A driverless carrier's wheel arm hangs from a mount under its chassis pan, which is 3 mm steel and too soft by itself. Design the stiffener that lies across the top of the pan over this mount.

- Two upright struts stand on the pan, with 335 mm between their facing sides. The stiffener ties into both.
- Measured from midway between the struts, the mount's two M6 threads lie 24 and 88 mm to one side, under the pan.
- M6 cap screws with 10 mm heads are driven from above and must clamp stiffener, pan and mount together.
- The mount passes up 34 N m about the direction of travel, and 12 N m about the crosswise axis.
- 60 mm of height is free above the pan.
- Frame and pan are welded mild steel, coated afterwards. Yearly need: 600.

The crosswise moment twists the stiffener and the other one bends it, so a closed section suits both. I use 25 x 25 x 2 mm square tube in S235, sawn to 335 mm and welded to the pan and both struts.

Screws through the full height would squeeze the tube's walls together. Instead each screw passes a 15 mm hole in the upper wall, and its 10 mm head clamps the lower wall through a 6.6 mm hole. The larger hole stays within the 19 mm flat between the tube's corner radii.

These holes make the weakest section, with roughly 670 mm³ left. If the tube took the whole 34 N m by itself, the stress there would be about 50 MPa, so the 2 mm wall is enough.

CAD program (OpenSCAD, mm):

```openscad
// Fork tube. It stiffens the pan over an arm's fork, whose screws pass its upper wall and clamp the lower one.

$fn = 96;
eps = 0.01;

TUBE = 25;
TUBE_T = 2;
TUBE_R = 3;
RAIL_Y = 180;
CROSS_L = 2 * RAIL_Y - TUBE;
BOSS_Y = 56;
FORK_SCREW_PITCH = 64;
CLEARANCE_M6 = 6.6;
SIDES = [-1, 1];

KEY_ACCESS_D = 15;
FORK_TUBE_HOLES = [for (i = SIDES) [-BOSS_Y + i * FORK_SCREW_PITCH / 2, 0, TUBE / 2]];

// Holes that start at the points and run down.
module drill(points, d, depth) {
    for (p = points)
        translate(p - [0, 0, depth + eps])
            cylinder(d = d, h = depth + 2 * eps);
}

module rounded_square(size, r) {
    offset(r = r)
        square(size - 2 * r, center = true);
}

// Square tube along x, its middle at the origin.
module tube(length) {
    rotate([90, 0, 90])
        linear_extrude(height = length, center = true)
            difference() {
                rounded_square(TUBE, TUBE_R);
                rounded_square(TUBE - 2 * TUBE_T, TUBE_R - TUBE_T);
            }
}

difference() {
    tube(CROSS_L);
    drill(FORK_TUBE_HOLES, KEY_ACCESS_D, TUBE_T);
    drill(FORK_TUBE_HOLES, CLEARANCE_M6, TUBE);
}
```
